A disc spring draws the reactor's antenna up against its stop. This part sets the spring's load and keeps it.

Heights are from the top of the cone in which the spring is sunk. The antenna's conductor, nickel-plated copper, rises through the middle. It carries an M26 × 1.5 thread up to 16 mm, and is plain Ø24 above that. The spring measures 56 × 28.5 × 3 mm. Once set, its inner edge stands at 0.5 mm. Pressed by 0.5 mm, it gives 6.2 kN.

The load has to be set by hand tools, without a force gauge, and must not drift through months of warming and cooling. A Ø38 water head sits on the conductor from 36 mm upward, and its joints may drip. We build 100 machines a year, with one of these in each.

The spring has to be pressed by 0.5 mm and stay there. On a 1.5 mm pitch that is a third of a turn past contact, and some 10° more for the give of conductor and cone. So this is a nut that is set by angle, and friction doesn't falsify the load.

I turn it from 304L. Dripping water doesn't rust it, the spring's narrow edge doesn't dent it as it would copper, and its thread doesn't seize on nickel-plated copper.

It is Ø50 and 24.5 mm high, which leaves 11 mm under the water head. The lower 15.5 mm engage the conductor's thread. With half of the thread counted as solid, the shear is 6200 / (π × 25 × 15.5 / 2) = 10 N/mm², which soft copper bears.

The upper 9 mm surround the plain Ø24 end. There an M4 set screw, 20 mm above the lower face, locks the nut without bruising the thread. Two flats, 46 mm apart, take the spanner.

The model, in OpenSCAD:

```openscad
// Antenna nut. z = 0 is its lower face, 0.5 mm above the cone's top.
// CONE_TOP and NUT_TOP are heights above the floor.

$fn = 96;

CONDUCTOR_D = 26;
CONE_TOP = 1527;
NUT_TOP = 1552;
NUT_LAND = 9;
DISC_SPRING_H = 3.8;
DISC_SPRING_SINK = 3.3;
NUT_Z = CONE_TOP - DISC_SPRING_SINK + DISC_SPRING_H;
eps = 0.01;

// A ring from z = 0 with its outer rims chamfered.
module ring(d, inside, h, chamfer) {
    rotate_extrude()
        polygon([
            [inside / 2, 0],
            [d / 2 - chamfer, 0],
            [d / 2, chamfer],
            [d / 2, h - chamfer],
            [d / 2 - chamfer, h],
            [inside / 2, h]
        ]);
}

difference() {
    intersection() {
        ring(50, CONDUCTOR_D, NUT_TOP - NUT_Z, 1);
        translate([-46 / 2, -60 / 2, -eps]) cube([46, 60, 30]);  // spanner flats
    }
    translate([-23 - eps, 0, NUT_TOP - NUT_LAND / 2 - NUT_Z])
        rotate([0, 90, 0])
            cylinder(d = 4, h = 12 + eps);
}
```
